The stepper that lifts a router's spindle stands above a top plate on this mount. Datum: motor axis, mount's underside z = 0; x right, y back.

- Motor on top: NEMA 17, 42.3 mm square, 22 mm pilot, M3 threads on a 31 mm square, 4.5 mm deep.
- A 20 mm coupling hangs from 5 to 30 mm below the motor's face. It must stay above z = −18.3, where the slide stops.
- The coupling's upper clamp screw, 9 mm below the motor's face at x = −6, is tightened from the front.
- Plate below: M4 threads at x = ±32, y = 6; 3 mm dowel holes at x = ±31, y = −7. Screw heads stand on it behind y = 24.5.
- The spindle's fan passes at y = −22. Width: 74 mm.
- One M3 cable clip on top, at the rear left.
- Motor torque 0.4 N m; the screw's thrust is taken elsewhere.
- 1,500 a year.

The coupling fixes the height. To keep its lower end above z = −18.3 the motor's face must be at 11.7 mm or more; I use 12.5 mm, which leaves 0.8 mm. The clamp screw is then at z = 3.5, and a 4 mm key hole drilled from the front keeps 1.5 mm of metal under it.

Loads are small, so 6061 flat bar is ample, and milling gives flat, parallel faces that stand the motor square to the screw. The 22.1 mm bore centres the motor's pilot and passes the coupling.

The M3 heads are sunk 4 mm from below, so the mount sits flat. The 8.5 mm left under them lets an M3x12 enter the motor by 3.5 mm.

Two dowels pressed into the underside bring the axis back to the same place after service. The back edge stops at y = 23, before the plate's screw heads. The front corners are cut off at 12 mm, and the piece is anodised black.

The part in FreeCAD (millimetres):

```python
"""Z motor mount."""

import math
import FreeCAD as App
import Part
from FreeCAD import Vector

FRONT = Vector(0, -1, 0)
UP = Vector(0, 0, 1)
DOWN = Vector(0, 0, -1)
SIDES = (-1, 1)
PITCH = {2.5: 0.45, 3: 0.5, 4: 0.7, 5: 0.8, 6: 1.0}
CLEARANCE = {2.5: 2.9, 3: 3.4, 4: 4.5, 5: 5.5, 6: 6.6}
COUNTERBORE = {3: 6.5, 5: 9.5}
DRILL_POINT = 140
LEAD_IN = 0.4
DOWEL_DRILL = 2.8
REAMER_ROOM = 0.5
DOWEL_PRESS = (2.99, 5.5)
MOTOR_HOLES = 31
MOTOR_BORE = 22.1  # takes the NEMA 17 pilot
MOTOR_GRIP = 8.5  # metal under the heads of the motor screws
MOTOR_PATTERN = [(a * MOTOR_HOLES / 2, b * MOTOR_HOLES / 2) for a in SIDES for b in SIDES]
COUPLING_SCREW_Y = 6
COUPLING_SCREW_Z = 4
COUPLING_GAP = {"Y": 12.5, "X": 4, "Z": 5}  # from the motor's face to the coupling, for each of the router's axes; this mount uses Z
KEY_HOLE_D, KEY_HOLE_L = 4, 15  # a key reaches the coupling's upper clamp screw through this hole
SMALL_TAP_DEPTH = 8
CARRIAGE_W = 74
MOUNT_T, MOUNT_Y, MOUNT_CHAMFER = 12.5, (-21, 23), 12
MOUNT_SCREWS = [(s * 32, 6) for s in SIDES]
MOUNT_DOWELS = [(s * 31, -7, 0) for s in SIDES]
MOUNT_KEY_HOLE = (-COUPLING_SCREW_Y, MOUNT_Y[0], MOUNT_T - COUPLING_GAP["Z"] - COUPLING_SCREW_Z)
MOUNT_CLIP_TAP = (-33, 17, MOUNT_T)


def sink(body, tools):
    for tool in tools:
        body = body.cut(tool)
    return body


def holes(body, points, out, d, depth):
    """Plain or flat-bottomed holes; out is the way that their mouths face."""
    return sink(body, [Part.makeCylinder(d / 2, depth, Vector(*p), -out) for p in points])


def seats(body, points, out, d, depth):
    """Bores with a lead-in at the mouth."""
    body = holes(body, points, out, d, depth)
    return sink(body, [Part.makeCone(d / 2 + LEAD_IN, d / 2, LEAD_IN, Vector(*p), -out) for p in points])


def drilled_holes(body, points, out, d, depth):
    """Blind holes that end in a drill point below their full depth."""
    body = holes(body, points, out, d, depth)
    point = d / 2 / math.tan(math.radians(DRILL_POINT / 2))
    return sink(body, [Part.makeCone(d / 2, 0, point, Vector(*p) - out * depth, -out) for p in points])


def tap_drill(m, depth):
    """Diameter and full depth of the hole under a blind thread."""
    return round(m - PITCH[m], 2), round(depth + 3 * PITCH[m], 1)


def tapped(body, points, out, m, depth):
    d, drilled = tap_drill(m, depth)
    body = drilled_holes(body, points, out, d, drilled)
    return holes(body, points, out, m, depth)


def dowel_holes(body, points, out, fit):
    """Blind holes, drilled deeper than they are reamed."""
    d, depth = fit
    body = drilled_holes(body, points, out, DOWEL_DRILL, depth + REAMER_ROOM)
    return holes(body, points, out, d, depth)


def mount_section():
    half, (front, back) = CARRIAGE_W / 2, MOUNT_Y
    points = [(MOUNT_CHAMFER - half, front), (half - MOUNT_CHAMFER, front), (half, front + MOUNT_CHAMFER), (half, back), (-half, back), (-half, front + MOUNT_CHAMFER)]
    return Part.Face(Part.makePolygon([Vector(x, y, 0) for x, y in points + points[:1]]))


def make_z_motor_mount():
    mount = mount_section().extrude(UP * MOUNT_T)
    mount = mount.makeFillet(1, [e for e in mount.Edges if e.BoundBox.ZLength > MOUNT_T / 2])
    mount = seats(mount, [(0, 0, MOUNT_T)], UP, MOTOR_BORE, MOUNT_T)
    mount = holes(mount, [(x, y, 0) for x, y in MOTOR_PATTERN], DOWN, CLEARANCE[3], MOUNT_T)
    mount = holes(mount, [(x, y, 0) for x, y in MOTOR_PATTERN], DOWN, COUNTERBORE[3], MOUNT_T - MOTOR_GRIP)
    mount = holes(mount, [(x, y, 0) for x, y in MOUNT_SCREWS], DOWN, CLEARANCE[4], MOUNT_T)
    mount = tapped(mount, [MOUNT_CLIP_TAP], UP, 3, SMALL_TAP_DEPTH)
    mount = dowel_holes(mount, MOUNT_DOWELS, DOWN, DOWEL_PRESS)
    mount = holes(mount, [MOUNT_KEY_HOLE], FRONT, KEY_HOLE_D, KEY_HOLE_L)
    return mount


result = make_z_motor_mount()
Part.show(result)
```
